The battery of our lab robot is changed from the side, through an opening in the base's 2 mm steel wall. The opening needs a cover that lies flush and comes off with a hand tool.

Heights are from the floor, widths from the opening's centre line. The opening is 340 mm wide and runs from the wall's lower edge at 20 mm up to 250 mm, with top corners of 4 mm radius. Bars against the back of the wall offer M4 threads 162 mm to each side, at 50, 140 and 225 mm.

The cover also carries a charging socket, with a 22 mm barrel and a 44 × 36 mm front, centred at 100 mm to meet the dock. A battery gauge goes above it: body 79.8 × 35.8 mm, front 92 × 46 mm. The dock pushes with 60 N. Make 20 a year.

Flush in a 2 mm wall, with bars right behind it, means a flat 2 mm sheet. It is S235 like the wall, laser-cut and powder-coated, with no bends.

The plate is 339 mm wide and ends at 249.5 mm, so a 0.5 mm gap runs round the sides and top. The top corners have a 3.5 mm radius to keep that gap even. Six 4.5 mm holes match the bars.

The socket's hole is 22.4 mm. The gauge's 80.5 × 36.5 mm opening is centred at 150 mm, which leaves 9 mm between the two fronts. An opening of 80 × 36 mm would be too tight: it is 0.2 mm larger than the gauge's body, and about 0.08 mm of powder on each edge takes 0.16 mm of that. With the laser's 0.1 mm either way, it could end up 0.06 mm too small. The extra 0.5 mm leaves at least 0.44 mm of play, and the gauge's front still covers the opening.

Both openings weaken the middle, where the dock pushes. About 171 mm of plate remains there: 60 × 324 / 4 = 4,860 N mm over 114 mm³ gives 43 MPa, so the sheet needs no stiffener.

The part in build123d (millimetres):

```python
"""Battery hatch. Lies flush in the right skin, and carries the gauge and the dock's socket."""

import math
from build123d import *

BASE_LOW = 20
SKIN = 2
GAUGE_Z, DOCK_Z = 150, 100
COVER_W, COVER_TOP, COVER_LAP, COVER_SCREWS = 340, 250, 16, (50, 140, 225)  # the battery slides out behind this flush cover in the right side
CLEAR = {2: 2.4, 2.5: 2.9, 3: 3.4, 4: 4.5, 5: 5.5, 6: 6.6, 8: 9, 10: 11, 12: 13}
CUT = Mode.SUBTRACT
SIDES = (-1, 1)


def outline(corners, plane=Plane.XY):
    """A sketch through corners (u, v); a third number chamfers that corner or, if negative, rounds it."""
    spots, runs = [Vector(c[0], c[1]) for c in corners], []
    for k, corner in enumerate(corners):
        here, size = spots[k], corner[2] if len(corner) > 2 else 0
        back, on = (spots[k - 1] - here).normalized(), (spots[(k + 1) % len(spots)] - here).normalized()
        half = math.radians(back.get_angle(on)) / 2
        leg = size if size >= 0 else -size / math.tan(half)
        middle = [here + (back + on).normalized() * (size - size / math.sin(half))] if size < 0 else []
        runs.append([here + back * leg, *middle, here + on * leg])
    edges = []
    for run, following in zip(runs, runs[1:] + runs[:1]):
        if len(run) == 3:
            edges.append(Edge.make_three_point_arc(*run))
        elif (run[1] - run[0]).length > 1e-6:
            edges.append(Edge.make_line(*run))
        if (following[0] - run[-1]).length > 1e-6:
            edges.append(Edge.make_line(run[-1], following[0]))
    return plane.location * Face(Wire(edges))


def prism(corners, start, end, plane=Plane.XY, mode=Mode.ADD):
    extrude(outline(corners, plane.offset(start)), end - start, dir=plane.z_dir, mode=mode)


def rectangle(w, h, corner=0, at=(0, 0)):
    return [(at[0] + a * w / 2, at[1] + b * h / 2, corner) for a, b in ((-1, -1), (1, -1), (1, 1), (-1, 1))]


def open_up(places, d, depth):
    """Round openings, cut with the outline."""
    add([place * Pos(0, 0, -depth) * Solid.make_cylinder(d / 2, depth) for place in places], mode=CUT)


COVER_SCREW_X = (COVER_W - COVER_LAP) / 2
COVER_FIXINGS = [Pos(a * COVER_SCREW_X, z) for a in SIDES for z in COVER_SCREWS]

half, top = COVER_W / 2 - 0.5, COVER_TOP - 0.5
with BuildPart() as hatch:
    prism([(-half, BASE_LOW), (half, BASE_LOW), (half, top, -3.5), (-half, top, -3.5)], -SKIN, 0)
    prism(rectangle(80.5, 36.5, -2, (0, GAUGE_Z)), -SKIN, 0, mode=CUT)  # the gauge's body is 79.8 x 35.8; the rest is for powder and the laser's tolerance
    open_up([Pos(0, DOCK_Z)], 22.4, SKIN)
    open_up(COVER_FIXINGS, CLEAR[4], SKIN)

result = hatch.part
```
